- Front end wall of a small cord-driven linear drive. It holds the spool's outer bearing, a guide roller, the cord's fixed end and two guide rods.
- Datum, mm: x along the drive, y from its centre plane, z from the table.
- Motor plate: face at x 100.2, 34 wide, 13.6 high at the sides. M2.5 threads behind it at y ±13.8, z 3.6 and 10. Two 2 mm dowels stand out 3 at y ±9.5, z 2.2.
- Spool: axis y 0, z 11.7; hub 8 across to x 103.7, drum 5, bearing 9 × 2.5 from x 111. Three M2 cap heads on a 17 circle round it.
- Roller 4.3 × 5: axis x 106.9, z 27.8, centred on y 2.3, on a 2 × 16 pin, which a 3.54 × 7 LDPE plug keeps in from the +y side.
- Rods: y ±12.8, z 20.5, in 5 mm steel cups backed at x 110.5; 290 N each.
- Cord 0.5 mm, 200 N: drum, roller, out to the slider, back from a pulley there at y −2.75, z 29.7.
- Slider reaches x 104.5 at work. At power-up it is drawn onto the roller, its front stop, at x 104.75 with 45 N.
- Dry, indoors; 20 a year.

The cord pulls this wall toward the slider with 400 N while the rods push back, so it must be tough and closely bored. I mill it from polycarbonate; twenty a year pay for no mould.

The upright is 7.9 mm thick and starts at x 105, 0.5 clear of the slider at work. The roller stands 0.25 proud of the upright, so that at power-up the slider stops on the roller and not on the wall. A foot below reaches back to the motor plate, with a 19.6 mm wide well that clears hub and screw heads. Four counterbored screws and two reamed dowel holes fix it.

The roller turns the cord through a right angle and so bears 1.41 × 200 = 283 N. Its pin is held on both sides of a 5.2 mm notch. The cord drops to the drum through a 3 mm hole, which leaves at least 6 mm of both faces whole between the notch and the drum's opening.

For the fixed end I cut an open, round-bottomed slot for a loose 2 × 10 mm post. About 6.4 mm of post bears on it: 200 / 12.8 = 16 MPa. Two M2 threads on top take the cord's tail. The spool bearing's seat is 0.01 loose, so the bearing slides in.

The model, in build123d:

```python
"""Spool wall."""

import math
from collections import namedtuple
from build123d import *

Bore = namedtuple("Bore", "kind d at along depth through lead", defaults=(False, 0))  # kind: drill, flat, ream, seat or tap
FORE = (1, 0, 0)
AFT = (-1, 0, 0)
RIGHT = (0, -1, 0)
DOWN = (0, 0, -1)
SIDES = (-1, 1)
ON_END = (Align.CENTER, Align.CENTER, Align.MIN)
PITCH = {2: 0.4, 2.5: 0.45, 3: 0.5}  # ISO metric coarse
DRILL_POINT = 118
REAM_STOCK = 0.4  # on the diameter
REAM_SHORT = 0.55  # a reamer stops this far above its pilot's end
LEAD_IN, BUSH_LEAD = 0.3, 0.2
SLIP = 0.02
PIN_D, DOWEL_L, DOWEL_ROOM = 2, 10, 0.5  # ISO 8734, m6: tight in a hole reamed to size
LENGTH, WIDTH, HEIGHT = 112.9, 34, 35
HALF = WIDTH / 2
CRADLE_END = 96.2
CRADLE_TOP = 13.6
PLATE_T = 4
PLATE_END = CRADLE_END + PLATE_T
UPRIGHT_START, UPRIGHT_CHAMFER, TAIL_CHAMFER = 105, 1.2, 0.6
WELL_W, WELL_FLOOR, WELL_R = 19.6, 4.4, 3.2  # room for the spool's hub and the motor screws
NOTCH_Y, NOTCH_FLOOR, NOTCH_R = (-0.3, 4.9), 25.1, 0.5
DROP_X, DROP_Y, DROP_D, DROP_MOUTH_TOP = 108.8, 2.7, 3, 17.5  # the cord drops to the drum through a hole, which leaves both faces of the wall whole
FRAME_SCREW_Y = 13.8
FRAME_SCREW_Z = (3.6, 10)
WALL_SCREW_SEAT = 107
DOWEL_Y, DOWEL_Z = 9.5, 2.2  # the motor plate's two dowels line the wall up
MOTOR_Z = 11.7
SPOOL_ROOM_D = 9.5
SPOOL_BEARING, BEARING_PROUD = (4, 9, 2.5), 0.6  # 684 open: bore, outside, width; it floats in the wall
ROLLER_X = 106.9
ROLLER_Z = 27.8
PIN_START = -6
PLUG_X = 107.4
PLUG_Z = 28.3
PLUG_SEAT_D = 3.5
PLUG_L = 7
ANCHOR_SCREWS = [(109.6, -6.2), (109.6, -12.4)]
RETURN_HOLE, RETURN_HOLE_D = (-2, 30), 1.2  # y, z
POST, POST_SEAT_D = (111.8, -2.9, 30.3), 2.1  # a loose toggle: the cord is tied to it in the hand and draws it into an open seat, 16 MPa at 200 N
POST_ROOM_D = 3.6
POST_ROOM_L = 3.2
ROD_Y = 12.8
ROD_Z = 20.5
ROD_START = 3.5
ROD_L = 105.5
CUP_D = 5
CUP_FLOOR = 1
SHIM_T = 0.5
ROD_END = ROD_START + ROD_L


def on(at, along):
    """The place whose z axis starts at a point and runs along a direction."""
    return Plane(at, z_dir=along).location


def block(x, y, z, mode=Mode.ADD):
    with Locations((x[0], y[0], z[0])):
        Box(x[1] - x[0], y[1] - y[0], z[1] - z[0], align=Align.MIN, mode=mode)


def across(width):
    return -width / 2, width / 2


def pilot(hole):
    """Diameter and depth of the drill that opens a hole."""
    if hole.kind == "tap":
        return hole.d - PITCH[hole.d], hole.depth + 2 * PITCH[hole.d] * (not hole.through)
    if hole.kind == "ream":
        return round(hole.d - REAM_STOCK, 1), hole.depth + REAM_SHORT * (not hole.through)
    return hole.d, hole.depth


def point_length(d):
    return d / 2 / math.tan(math.radians(DRILL_POINT / 2))


def cut_bores(holes):
    for hole in holes:
        d, depth = pilot(hole)
        with Locations(on(hole.at, hole.along)):
            Cylinder(hole.d / 2, hole.depth, align=ON_END, mode=Mode.SUBTRACT)
            if depth > hole.depth:
                Cylinder(d / 2, depth, align=ON_END, mode=Mode.SUBTRACT)
            if hole.lead:
                Cone(hole.d / 2 + hole.lead, hole.d / 4, hole.d / 4 + hole.lead, align=ON_END, mode=Mode.SUBTRACT)
            if hole.kind in ("drill", "tap") and not hole.through:
                with Locations((0, 0, depth)):
                    Cone(d / 2, 0, point_length(d), align=ON_END, mode=Mode.SUBTRACT)


WALL_SCREWS = [(side * FRAME_SCREW_Y, z) for side in SIDES for z in FRAME_SCREW_Z]
RODS = [(side * ROD_Y, ROD_Z) for side in SIDES]
DOWELS = [(side * DOWEL_Y, DOWEL_Z) for side in SIDES]
FRONT_DOWEL_IN = (DOWEL_L - PLATE_T) / 2
SPOOL_ROOM_END = LENGTH + BEARING_PROUD - SPOOL_BEARING[2] - BUSH_LEAD  # its cone leads the bearing in
SPOOL_WALL_BORES = [
    *[Bore("flat", 4.8, (LENGTH, *at), AFT, LENGTH - WALL_SCREW_SEAT) for at in WALL_SCREWS],
    *[Bore("drill", 2.7, (LENGTH, *at), AFT, LENGTH - PLATE_END, True) for at in WALL_SCREWS],
    *[Bore("ream", PIN_D + SLIP, (PLATE_END, *at), FORE, FRONT_DOWEL_IN + DOWEL_ROOM, False, LEAD_IN) for at in DOWELS],
    Bore("drill", SPOOL_ROOM_D, (UPRIGHT_START, 0, MOTOR_Z), FORE, SPOOL_ROOM_END - UPRIGHT_START),
    Bore("seat", SPOOL_BEARING[1] + SLIP / 2, (SPOOL_ROOM_END, 0, MOTOR_Z), FORE, LENGTH - SPOOL_ROOM_END, True),
    Bore("flat", POST_ROOM_D, (LENGTH, *POST[1:]), AFT, POST_ROOM_L, False, LEAD_IN),
    Bore("drill", RETURN_HOLE_D, (LENGTH - POST_ROOM_L, *RETURN_HOLE), AFT, LENGTH - POST_ROOM_L - UPRIGHT_START, True),
    Bore("drill", DROP_D, (DROP_X, DROP_Y, NOTCH_FLOOR), DOWN, NOTCH_FLOOR - MOTOR_Z - DROP_D / 2, True),
    *[Bore("flat", CUP_D, (UPRIGHT_START, *at), FORE, ROD_END + CUP_FLOOR + SHIM_T - UPRIGHT_START, False, LEAD_IN) for at in RODS],
    Bore("ream", PLUG_SEAT_D, (PLUG_X, HALF, PLUG_Z), RIGHT, PLUG_L, False, BUSH_LEAD),
    *[Bore("tap", 2, (*at, HEIGHT), DOWN, 6.5) for at in ANCHOR_SCREWS],
]
PIN_BORES = [Bore("drill", PIN_D, (ROLLER_X, HALF - PLUG_L, ROLLER_Z), RIGHT, HALF - PLUG_L - PIN_START)]

with BuildPart() as seat:  # for the cord post
    with BuildSketch(Plane.YZ.offset(POST[0] - PIN_D / 2)):
        SlotCenterPoint((POST[1], HEIGHT), (POST[1], HEIGHT - DOWEL_L), POST_SEAT_D)
    extrude(amount=2 * PIN_D)
    fillet(seat.edges().group_by(Axis.X)[0], PIN_D / 2)
with BuildPart() as wall:
    block((UPRIGHT_START, LENGTH), across(WIDTH), (0, HEIGHT))
    chamfer(wall.edges().filter_by(Axis.X).group_by(Axis.Z)[-1], UPRIGHT_CHAMFER)
    chamfer(wall.edges().filter_by(Axis.Y).group_by(Axis.Z)[-1].sort_by(Axis.X)[-1], TAIL_CHAMFER)  # the cord's tail goes over this edge
    with BuildSketch(Plane.YZ.offset(PLATE_END)):  # foot
        Rectangle(WIDTH, CRADLE_TOP, align=(Align.CENTER, Align.MIN))
        with Locations((0, WELL_FLOOR)):
            RectangleRounded(WELL_W, HEIGHT, WELL_R, align=(Align.CENTER, Align.MIN), mode=Mode.SUBTRACT)
    extrude(amount=UPRIGHT_START - PLATE_END)
    with BuildSketch(Plane.YZ.offset(UPRIGHT_START)):  # the roller's notch
        with Locations((NOTCH_Y[0], NOTCH_FLOOR)):
            RectangleRounded(NOTCH_Y[1] - NOTCH_Y[0], HEIGHT, NOTCH_R, align=Align.MIN)
    extrude(amount=LENGTH - UPRIGHT_START, mode=Mode.SUBTRACT)
    with BuildSketch(Plane.YZ.offset(UPRIGHT_START)):  # room for the cord to swing along the drum
        SlotCenterPoint((DROP_Y, MOTOR_Z + (DROP_MOUTH_TOP - MOTOR_Z) / 2), (DROP_Y, DROP_MOUTH_TOP), DROP_D)
    extrude(amount=DROP_X - UPRIGHT_START, mode=Mode.SUBTRACT)
    add(seat.part, mode=Mode.SUBTRACT)
    cut_bores(SPOOL_WALL_BORES + PIN_BORES)

result = wall.part
```
